A mobile robot's 48 kg battery is pushed in by hand through a side hatch. It needs a pair of runners to slide on, 200 runners a year.

Datum: top of the bay's steel floor, at its rear wall.
- The battery is a painted steel box, 480 mm wide and 300 mm deep, with a flat bottom. It ends up against the rear wall.
- The floor is 6 mm thick and reaches 390 mm out from the rear wall.
- Beyond it lies the hatch's sill, 4 mm above the floor. The battery must pass over it without scraping.
- Each runner lies 220 mm from the battery's centreline, over three M4 tapped holes at 35, 195 and 355 mm from the rear wall.
- Side rails stand 241 mm from the centreline.
- The battery is changed dry, without grease, and must not catch on the way in.

The runner has to be slippery without grease and stand higher than the sill. Acetal slides well on painted steel, and the load is tiny: 470 N over two strips, each touching 300 x 30 mm, is 0.03 MPa. So plain 30 x 5 mm flat bar will do, sawn to 390 mm to reach from the rear wall to the floor's edge.

At 5 mm thick, its top lies 1 mm above the sill. The battery's edge would butt against that step, so the outer end is sawn to a 30° ramp, 8.7 mm long.

Three countersunk M4 screws hold it. Their heads lie 0.5 mm below the surface, so the steel box never rubs on them, and about 2.3 mm of plastic remains under each cone. The strip runs from 205 to 235 mm off the centreline, fully under the box and clear of the rail.

The part in build123d (millimetres):

```python
"""Slide strip."""

import math
from functools import cache
from build123d import *

STRIP = (390, 30, 5)
STRIP_RAMP = 30
STRIP_HOLES = (-160, 0, 160)
STRIP_SUNK = 0.5
CLEAR = {3: 3.4, 4: 4.5, 5: 5.5, 6: 6.6, 8: 9, 10: 11, 12: 13.5}
SUNK_HEAD = 2.24


def countersink(size, points, top, plane=Plane.XY, below=0):
    """Through holes for ISO 10642 screws, whose heads lie so far below the face."""
    with Locations(*[plane.location * Pos(x, y, top) for x, y in points]):
        CounterSinkHole(CLEAR[size] / 2, SUNK_HEAD * size / 2 + below, counter_sink_angle=90)


@cache
def make_slide_strip():
    """The battery slides in on two of these, up the ramp at +x. Built about the middle of its underside; the rear wall is at x = -195."""
    long, wide, t = STRIP
    with BuildPart() as part:
        with BuildSketch(Plane.XZ):
            Polygon((-long / 2, 0), (long / 2, 0), (long / 2 - t / math.tan(math.radians(STRIP_RAMP)), t), (-long / 2, t), align=None)
        extrude(amount=wide / 2, both=True)
        countersink(4, [(x, 0) for x in STRIP_HOLES], t, below=STRIP_SUNK)
    return part.part


result = make_slide_strip()
```
